I need the piece that joins a suction cup to its vacuum ejector on a tray-lifting head. Datum: the underside of the manifold block.

- **Above:** the ejector hangs in the block by a flange on the block's top. Its M10 port opens 4.5 mm above the datum and is 12.5 mm deep. The block's floor has a 10.5 mm hole.
- **Below:** a rubber bellows cup, 43 mm high, with a neck 6 mm long and 9.6 mm in bore, wider behind.

The head lets trays go with their lids up to 95 mm below a crate's rim. With the cups at free height, the block may dip at most 25 mm below that rim. Each cup carries 0.16 kg and may take a 50 N knock at its lip. It is hosed daily. We need 400 a year.

The piece has to be an air pipe, a screw and a spacer at once, so I turn it from 14 mm hexagon bar in 6061-T6 and anodise it. The hexagon stays as the spanner grip.

The M10 end is 15 mm long, with a 3 mm run-out groove at its root: 4.5 mm crosses the gap and 10.5 mm enters the 12.5 mm port. Tightening it pulls the ejector's flange down onto the block, so nothing else holds either of them.

The hexagon is 40 mm long. With the 43 mm cup, the lid is 83 mm below the block, which then dips 12 mm below the rim.

The cup's neck stretches over a 10 mm seat, and a 12 mm barb behind it keeps the cup on.

A 5 mm bore runs right through. The weakest place is the 8 mm groove under the thread: 50 N x 86 mm over 42.6 mm³ is about 100 MPa, well under the alloy's yield of about 275 MPa.

CAD program (CadQuery, mm):

```python
"""Cup stem."""

import math
import cadquery as cq

RELIEF = 3
RELIEF_D = {8: 6.2, 10: 8}
HEX_BAR = 14
STEM_THREAD = 15
STEM_LENGTH = 40
STEM_BARB = 10
STEM_BORE = 5
CUP_NECK = 6

screw = [
    (0, STEM_THREAD), (4, STEM_THREAD), (5, STEM_THREAD - 1), (5, RELIEF), (RELIEF_D[10] / 2, RELIEF), (RELIEF_D[10] / 2, 0)
]
barb, end = -STEM_LENGTH - CUP_NECK, -STEM_LENGTH - STEM_BARB

hexagon = (
    cq.Workplane("XY")
    .workplane(offset=-STEM_LENGTH)
    .polygon(6, HEX_BAR / math.cos(math.pi / 6))
    .extrude(STEM_LENGTH)
)
stem = (
    cq.Workplane("XZ")
    .polyline([*screw, (5, 0), (5, barb), (6, barb), (6, barb - 1), (4.5, end), (0, end)])
    .close()
    .revolve(360, (0, 0, 0), (0, 1, 0))
    .union(hexagon)
    .faces(">Z")
    .workplane(origin=(0, 0, STEM_THREAD))
    .hole(STEM_BORE)
)

result = stem
```
